The last shaft in a robot's forearm must drive a 24-tooth bevel wheel (module 2.5, shift -0.3, face 9 mm) at right angles and 2:1, through a pinion that reaches out of the middle of another, hollow pinion. Measured from the crossing of the axes, it passes an 18 mm bore from 40 to 66 mm, a needle bearing of 17 mm bore at 70 to 86 mm, a ball bearing of 15 mm bore at 118 to 127 mm with a 0.5 mm shim before it, and an oil seal for 15 mm up to 134 mm; an 11 mm square socket from 146 to 162 mm drives it and must be free to slide as the arm warms. The peak is 23 Nm at up to 340 rpm, everything goes on from the driven end, and 300 are made a year.

Everything slides on from the driven end, so the diameters only fall: 17.01 mm through the needle bearing, 15.01 mm in the ball bearing, 14.9 mm under the seal, 14 mm at the end. Short cones lead the seal and the socket on.

Twelve teeth and a long stem are one piece of 16MnCr5, turned, then milled at teeth and square, case-hardened and ground.

The 18 mm bore caps the stem at 17 mm, and the teeth overhang the needle bearing by 52 mm. At peak they push with about 1.8 kN: 1,840 × 52 / 482 = 200 MPa, and the tip bends about 0.2 mm. The hardened stem bears that and stays clear of the bore. The bend is the price of running one pinion through the other.

The square measures 10.98 mm, which leaves 0.02 mm to slide in its socket. It reaches 15 mm into the socket, the last 2 mm of them as a cone that carries next to nothing, and bears the 23 Nm at 83 MPa in torsion.

The model, in CadQuery:

```python
"""Roll pinion."""

import math
import cadquery as cq

SHIM = 0.5
BACKLASH = 0.06
SET_OUT = 0.1
BEVEL_RELIEF = 0.01  # modules more off each bevel tooth; their shims close the play that is drawn


def snug(d):
    """Ball, needle and spherical roller bearings have a play of their own, which a tighter seat than k5 or N7 would take up."""
    return 0.01 if d <= 40 else 0.02 if d <= 80 else 0.03


def race_shaft(d):
    return d + snug(d)


SEAL_TRACK = 14.9  # at the low end of h11, so that it passes through a bearing's ring untouched
SOCKET = 276  # behind the wrist centre: the hollow shaft plugs in here, and the solid one 10 further on
SQUARE, SQUARE_DEEP = 11, 16  # a broached socket drives the roll pinion's hardened and ground square
CROSS = 2 * (46 + 94) / 2 + SET_OUT
MODULE, TEETH, MATE, SHIFT, FACE = 2.5, 12, 24, 0.3, 9  # apex at the origin, body toward +z, shafts square to each other
CARRIER_RACE = 208
TANG_END = SOCKET + 10 + SQUARE_DEEP - 1 - CROSS

# pitch angle in radians, and the distance from the apex to the heel
ANGLE, LENGTH = math.atan2(TEETH, MATE), MODULE * math.hypot(TEETH, MATE) / 2


def tooth_half(module, teeth, shift, r):
    """Half the angle in radians of an involute tooth of 20 degrees at that radius."""
    pressure = math.radians(20)
    at_base = (math.pi / 2 + 2 * shift * math.tan(pressure) - BACKLASH / module) / teeth + math.tan(pressure) - pressure
    roll = math.acos(min(module * teeth / 2 * math.cos(pressure) / r, 1))
    return at_base - math.tan(roll) + roll


def bevel_flank():
    """Root, middle and tip of one side of the gap on +x, at the heel, from the involute on the back cone."""
    teeth = TEETH / math.cos(ANGLE)
    pitch = MODULE * teeth / 2
    base = pitch * math.cos(math.radians(20))
    root, top = pitch - MODULE * (1.25 - SHIFT), pitch + MODULE * (1.1 + SHIFT)
    points = []
    for r in (root, base + 0.3 * (top - base), top):
        rise = r - pitch
        radius = LENGTH * math.sin(ANGLE) + rise * math.cos(ANGLE)
        z = LENGTH * math.cos(ANGLE) - rise * math.sin(ANGLE)
        half = tooth_half(MODULE, teeth, SHIFT, r)
        turn = (math.pi / teeth - half + BEVEL_RELIEF / teeth) / math.cos(ANGLE)
        point = cq.Vector(radius * math.cos(turn), radius * math.sin(turn), z)
        points.append(point * (LENGTH / point.dot(cq.Vector(math.sin(ANGLE), 0, math.cos(ANGLE)))))
    return points


def bevel_gap():
    """The gap on +x of a straight bevel gear, which runs to the apex."""
    toe = 1 - (FACE + 3) / LENGTH
    left = bevel_flank()
    right = [cq.Vector(p.x, -p.y, p.z) for p in left]
    crest = left[2] + right[2] - (left[1] + right[1]) * 0.5
    wires = []
    for f in (toe, 1.05):
        a, b, c = [p * f for p in left]
        d, e, g = [p * f for p in right]
        top = crest * f
        wires.append(cq.Wire.assembleEdges([
            cq.Edge.makeThreePointArc(a, b, c),
            cq.Edge.makeLine(c, top),
            cq.Edge.makeLine(top, g),
            cq.Edge.makeThreePointArc(g, e, d),
            cq.Edge.makeLine(d, a),
        ]))
    return cq.Solid.makeLoft(wires, True)


RACE_5 = CARRIER_RACE - CROSS
RACE_6 = RACE_5 + 50
TANG_START = TANG_END - SQUARE_DEEP - 1

# corners (radius, z) of the section
profile = [
    (13.1, 20.89),  # toe tip
    (17.905, 28.55),  # heel tip
    (12.315, 31.34),  # heel root
    (12.315, 32 - 0.297),
    (12.315 - 0.297, 32),
    (race_shaft(17) / 2, 32),
    (race_shaft(17) / 2, RACE_6 - SHIM - 0.45),
    (race_shaft(17) / 2 - 0.45, RACE_6 - SHIM),
    (race_shaft(15) / 2, RACE_6 - SHIM),
    (race_shaft(15) / 2, RACE_6 + 9),
    # cones lead the seal and the socket on
    (SEAL_TRACK / 2, RACE_6 + 10),
    (SEAL_TRACK / 2, RACE_6 + 18),
    (7, RACE_6 + 20),
    (7, TANG_END - 2),
    (5, TANG_END),
    (0, TANG_END),
    (0, 22.9),
    (9.01, 22.9),  # toe root
]

pinion = cq.Workplane("XZ").polyline(profile).close().revolve(360, (0, 0, 0), (0, 1, 0))

gap = cq.Workplane(obj=bevel_gap())
for k in range(TEETH):
    pinion = pinion.cut(gap.rotate((0, 0, 0), (0, 0, 1), 360 * k / TEETH))

flats = (
    cq.Workplane("XY", origin=(0, 0, TANG_START))
    .rect(20, 20)
    .rect(SQUARE - 0.02, SQUARE - 0.02)
    .extrude(TANG_END - TANG_START)
)

result = pinion.cut(flats)
```
